- Connects a motor's crank to the rocker that tilts a ball machine's launching head.
- Turns on two journals, 7.92 mm across and 4.4 long, with centres 175 mm apart. Each has a 12 mm collar on one side and a 10 mm washer on the other.
- Measured from the journals' middle plane: a fixed steel cheek stands 4 mm away on one side. On the other, a screw head is 3.8 mm away and the crank disc 7. On the crank's far side from the rocker, a fixed optical sensor reaches across this plane, 31.5 mm from the crank's centre.
- The crank has a throw of 21 mm and the motor peaks at 7 N m, so the link is pushed and pulled with 333 N in mid stroke.
- Slow movement, a few strokes per session; dust, no lubrication after assembly.
- Quantity: 2,400 a year.

Push decides more than pull in a thin bar this long. A flat strip 16 mm wide and 4 thick buckles at π² × 210,000 × 85 / 175² = 5,800 N, some seventeen times the load. That reserve also helps if the head jams near the crank's dead centre, where the force rises.

At the eyes, about 32 mm² of steel remains beside the hole, so the pull gives only 10 MPa. Mild steel S235 is ample.

The outline is laser cut with round ends. Both eyes are then reamed to 8 mm for 0.08 mm of play on the journals, and chamfered by 0.4 mm so that they slip on easily. Zinc plating protects the bar.

At 4 mm thick it has 0.4 mm of side play between collar and washer. It passes the cheek with 2 mm to spare and the screw head with 1.8. At the dead centre next to the sensor, its round end reaches 21 + 8 = 29 mm from the crank's centre, 2.5 mm short of the sensor, so the eyes can't grow much.

The model, in OpenSCAD:

```openscad
// Link. The origin is the centre of one eye, on a face of the bar; the journals' middle plane is at z = 2.

$fn = 96;

PLATE = 4;
LEAD_IN = 0.4;
LINK_L = 175;
LINK_W = 16;
LINK_BORE = 8;
eps = 0.01;

// A reamed hole of diameter d through a plate of thickness t, chamfered on both faces.
module led_in(d, t) {
    r = d / 2;
    rotate_extrude()
        polygon([
            [0, -eps],
            [r + LEAD_IN + eps, -eps],
            [r, LEAD_IN],
            [r, t - LEAD_IN],
            [r + LEAD_IN + eps, t + eps],
            [0, t + eps]
        ]);
}

difference() {
    linear_extrude(PLATE)
        hull()
            for (x = [0, LINK_L])
                translate([x, 0]) circle(d = LINK_W);

    for (x = [0, LINK_L])
        translate([x, 0, 0]) led_in(LINK_BORE, PLATE);
}
```
